Two camera lenses look out of a robot's face, and we want one dark, smooth piece round them, so that they read as eyes. It is glued into a pocket that will be cut to its outline; the pocket's flat floor lies 76 mm ahead of the head's axis.

The lens barrels are 27 mm across, 63 mm apart, at height 70 above the head's nodding axis, and end 87 mm ahead of it. The face is a full oval: at height 70 it comes 88 mm forward in the middle and is 73 mm wide to each side, with an exponent of 3.2. It comes 86 mm forward at height 30 and 82 at 104. The piece must lie flush with it and must not shade the lenses.

Keep it between heights 40 and 100. No load but a wipe with a cloth. 150 a year.

What people see here is the surface, so I print the visor in resin, which comes out smoother than sintered nylon, and paint it dark.

The outline is two circles of 41 mm round the lenses, joined by a slightly raised brow and a lower edge that lifts 6 mm in the middle. That makes it 104 mm wide and keeps about 7 mm of rim round each barrel.

The back is flat, on the pocket's floor; the front is the face's own curve. So the piece is 12 mm thick in the middle and thins to about 1.4 mm at its outer ends. A wider visor would soon run out to nothing there.

The holes are 27.6 mm, 0.3 mm clear of the barrels all round. Toward the nose the surface stands 0.7 mm ahead of the barrels' ends, too little to cut into the view.

The part in CadQuery (millimetres):

```python
"""Visor."""

import math
import cadquery as cq

HEAD = [(-19, -60, 60, -58, 60, 3.2), (-4, -65, 65, -76, 68, 3.4), (30, -70, 70, -86, 80, 3.4), (70, -73, 73, -88, 88, 3.2), (104, -71, 71, -82, 82, 3), (137, -60, 60, -66, 68, 2.8)]
EYE_X, EYE_Z, EYE_D, VISOR_R, VISOR_FLOOR = 31.5, 70, 27, 20.5, -76


def section(z, x0, x1, y0, y1, n):
    """The outline across Z at z. n: 2 an ellipse, 3 full, 6 nearly square."""
    x, y, edges = (x0 + x1) / 2, (y0 + y1) / 2, []
    for high in (y1 - y, y0 - y):
        turns = [k * math.pi / 400 for k in range(401)]
        rise = [abs(math.sin(t)) ** (2 / n) if 0 < k < 400 else 0 for k, t in enumerate(turns)]
        fine = [cq.Vector(x + (x1 - x) * math.copysign(abs(math.cos(t)) ** (2 / n), math.cos(t)), y + high * r, z) for t, r in zip(turns, rise)]
        run = [0]
        for a, b in zip(fine, fine[1:]):
            run.append(run[-1] + (b - a).Length)
        points = [fine[0]]
        for k in range(1, 12):
            s = run[-1] * k / 12
            i = sum(d <= s for d in run) - 1
            points.append(fine[i] + (fine[i + 1] - fine[i]) * ((s - run[i]) / (run[i + 1] - run[i])))
        points.append(fine[-1])
        ways = [cq.Vector(0, way * high, 0).normalized() * (run[-1] / 12) for way in (1, -1)]
        edges.append(cq.Edge.makeSpline(points, tangents=ways, parameters=list(range(13)), scale=False))
    return cq.Wire.assembleEdges(edges)


def evened(rows, count):
    """Rows at even steps, on curves that pass through the given ones and never overshoot them."""
    steps = [math.hypot(b[0] - a[0], max(abs(v - u) for u, v in zip(a[1:5], b[1:5]))) for a, b in zip(rows, rows[1:])]
    rates = [[(v - u) / h for u, v in zip(a, b)] for a, b, h in zip(rows, rows[1:], steps)]
    slopes = [rates[0], *([2 * p * q / (p + q) if p * q > 0 else 0 for p, q in zip(a, b)] for a, b in zip(rates, rates[1:])), rates[-1]]
    for i in range(count):
        s, k = i * sum(steps) / (count - 1), 0
        while k < len(steps) - 1 and s > steps[k]:
            s, k = s - steps[k], k + 1
        t, h = s / steps[k], steps[k]
        yield [(1 + 2 * t) * (1 - t) ** 2 * a + t * (1 - t) ** 2 * h * p + t * t * (3 - 2 * t) * b + t * t * (t - 1) * h * q for a, b, p, q in zip(rows[k], rows[k + 1], slopes[k], slopes[k + 1])]


def sculpted(rows, dome):
    """A smooth solid along z through rows (z, x0, x1, y0, y1, n), its top domed over that depth."""
    *rows, (z, *sides, n) = rows
    rows += [[z - dome * (1 - math.sqrt(1 - f * f)), *(v * f for v in sides), n] for f in (1, 0.97, 0.87, 0.7, 0.5, 0.3, 0.12)]
    return cq.Solid.makeLoft([section(*r) for r in evened(rows, 22)])


def visor_outline(plane):
    r = VISOR_R
    return (
        plane.moveTo(EYE_X, EYE_Z - r)
        .threePointArc((EYE_X + r, EYE_Z), (EYE_X, EYE_Z + r))
        .threePointArc((0, EYE_Z + r + 1.5), (-EYE_X, EYE_Z + r))
        .threePointArc((-EYE_X - r, EYE_Z), (-EYE_X, EYE_Z - r))
        .spline([(0, EYE_Z - r + 6), (EYE_X, EYE_Z - r)], tangents=[(1, 0), (1, 0)], includeCurrent=True)
        .close()
    )


head_body = cq.Workplane(obj=sculpted(HEAD, dome=24))
eyes = (
    cq.Workplane("XZ")
    .workplane(offset=60)
    .pushPoints([(-EYE_X, EYE_Z), (EYE_X, EYE_Z)])
    .circle((EYE_D + 0.6) / 2)
    .extrude(40)
)

visor = (
    visor_outline(cq.Workplane("XZ").workplane(offset=-VISOR_FLOOR))
    .extrude(100 + VISOR_FLOOR)
    .intersect(head_body)
    .cut(eyes)
)

result = visor
```
